A laser scanner stands on a small table above a robot's deck, and this is one of the table's four legs. The legs stand at the corners of a 92 mm square.

From the deck's top face to the underside of the table plate is 146 mm. The deck is 3 mm sheet and the plate 10 mm thick; both have 5.5 mm holes for M5 screws, put in from outside. Scanner and plate weigh 1.8 kg together. Allow for knocks of 5 g sideways when the robot hits a kerb, and for rain. A cable must pass between the legs.

All four have to be the same length, or the scanner tilts. We need 160 a year.

The leg is a plain round bar, 14 mm across and 146 long, in 6061. It is faced on the lathe at both ends, which sets the length and keeps the ends square, and powder coated.

Each end has an M5 thread 11 mm deep, so the screws come through deck and plate and nothing sticks out at the side. The end face leaves a broad ring round the thread to stand on.

A 5 g knock gives 1.8 x 9.81 x 5 = 88 N, or 22 N a leg. With both ends held, that bends the bar at about 6 MPa, so strength isn't the limit; the thickness serves for stiffness and a firm seat. Small chamfers take off the sharp edges. Both ends are alike, so the leg can't be fitted the wrong way round.

CAD program (FreeCAD, mm):

```python
"""Stand leg."""

import FreeCAD as App
import Part
from FreeCAD import Vector

PITCH = {3: 0.5, 4: 0.7, 5: 0.8, 6: 1, 8: 1.25, 10: 1.5, 20: 1.5}
TAP_DRILL = {3: 2.5, 4: 3.3, 5: 4.2, 6: 5, 8: 6.8, 10: 8.5}
LEAD_IN = 0.5
LEG_D = 14
LEG_L = 146


def rod(d, z0, z1):
    return Part.makeCylinder(d / 2, abs(z1 - z0), Vector(0, 0, min(z0, z1)))


def drill_depth(d, depth):
    return depth + 2 * PITCH[d]


def tapped(shape, d, z0, z1):
    """Blind holes, threaded from the face z0 to z1."""
    way = 1 if z1 > z0 else -1
    shape = shape.cut(rod(TAP_DRILL[d], z0, z0 + way * drill_depth(d, abs(z1 - z0))))
    return shape.cut(rod(d, z0, z1))


leg = rod(LEG_D, 0, LEG_L)
leg = leg.makeChamfer(LEAD_IN, [e for e in leg.Edges if isinstance(e.Curve, Part.Circle)])
leg = tapped(leg, 5, 0, 11)
leg = tapped(leg, 5, LEG_L, LEG_L - 11)

result = leg
Part.show(result)
```
